One shaft joins two gearmotors to a pinion. All three have hexagon bores of 10.08 across flats. From the front face of the pinion's hub, the hub runs from 0 to 17 mm, the front motor's output from 17 to 52.8, and the rear one from 53 to 88.8. The motors can be up to 0.12 mm out of line, and the place is damp.

It carries 14 N m, reversing. The pinion's teeth also push sideways with 520 N, 3 mm behind the datum, with no support ahead of the front motor. The hub must not slide off the front end, where 8 mm is free, and the shaft must not creep forward out of the motors. The rear motor is slipped on last, blind. 3,000 a year.

The bores are hexagons, so bright hexagon bar gives the shape: C45, sawn and turned at both ends. Bar tolerance would eat the clearance, so the flats are ground to 9.9. Under 8 µm of zinc, that leaves 0.16 in the motors, enough for outputs 0.12 out of line.

Torsion is 14 N m over 183 mm³, or 76 MPa. The side load has a 14 mm arm to the front motor and bends the shaft with 7.3 N m, about 72 MPa at the corners. C45 takes both together.

The front end is an M8 nose, 6 long, for a 1.5 washer and a thin 4 mm nut. At the rear the hexagon ends at 88.7 in a round tail of 9.8. The tail enters the last motor first and carries it while the fitter jogs the hexagon round. An E-clip groove at 89.2 stops the shaft from creeping forward and leaves 0.5 of float, 0.1 of it in the groove.

CAD program (FreeCAD, mm):

```python
"""Output shaft. Bright hexagon bar with ground flats; z = 0 is the shoulder behind its M8 nose."""

import math

import FreeCAD as App
import Part
from FreeCAD import Vector

PINION_W = 16
RECESS_DEPTH = 2
HUB_FLANGE_T = 6
FLANGE_POCKET_DEPTH = 3
HEX_AF = 10
NOSE_D = 8
NOSE_L = 6
SHAFT_AF = HEX_AF - 0.1  # ground; plated, it has 0.15 of room in the hub and 0.16 in the gearmotors
TAIL_D, TAIL_L, CLIP_D, CLIP_T = 9.8, 4, 8, 1  # the round tail pilots the hexagon; groove for DIN 6799 8
MOTOR_PITCH = 36
DRIVER_L = MOTOR_PITCH - 0.2
FLANGE_POCKET_FLOOR = PINION_W - FLANGE_POCKET_DEPTH
HUB_SEAT_L = FLANGE_POCKET_FLOOR - RECESS_DEPTH
HUB_L = HUB_SEAT_L + HUB_FLANGE_T
STACK_FLOAT = 0.4  # from the rear gearmotor to the clip's groove; the clip's play in it adds 0.1
CLIP_AT = HUB_L + MOTOR_PITCH + DRIVER_L + STACK_FLOAT
HEX_L = CLIP_AT - 0.5


def section(corners):
    """Half the section of a round piece, as (radius, z)."""
    # drawn along y, so that the seam falls on a flat of the hexagon
    points = [Vector(0, r, z) for r, z in corners]
    return Part.Face(Part.makePolygon(points + points[:1]))


def hexagon(across_flats, z=0):
    radius = across_flats / 2 / math.cos(math.radians(30))
    points = [Vector(radius * math.cos(math.radians(60 * i)), radius * math.sin(math.radians(60 * i)), z)
              for i in range(6)]
    return Part.Face(Part.makePolygon(points + points[:1]))


nose, tail, groove, end = NOSE_D / 2, TAIL_D / 2, CLIP_AT + CLIP_T + 0.1, CLIP_AT + TAIL_L
shaft = section([(0, -NOSE_L), (nose - 0.8, -NOSE_L), (nose, 0.8 - NOSE_L), (nose, -1.5), (nose - 0.85, -1.5), (nose - 0.85, 0), (5.3, 0), (6, 0.7),
                 (6, HEX_L - 1.1), (tail, HEX_L), (tail, CLIP_AT), (CLIP_D / 2, CLIP_AT), (CLIP_D / 2, groove), (tail, groove),
                 (tail, end - 0.5), (tail - 0.5, end), (0, end)]).revolve(Vector(0, 0, 0), Vector(0, 0, 1), 360)
shaft = shaft.common(hexagon(SHAFT_AF, -NOSE_L).extrude(Vector(0, 0, NOSE_L + end)))

result = shaft
Part.show(result)
```
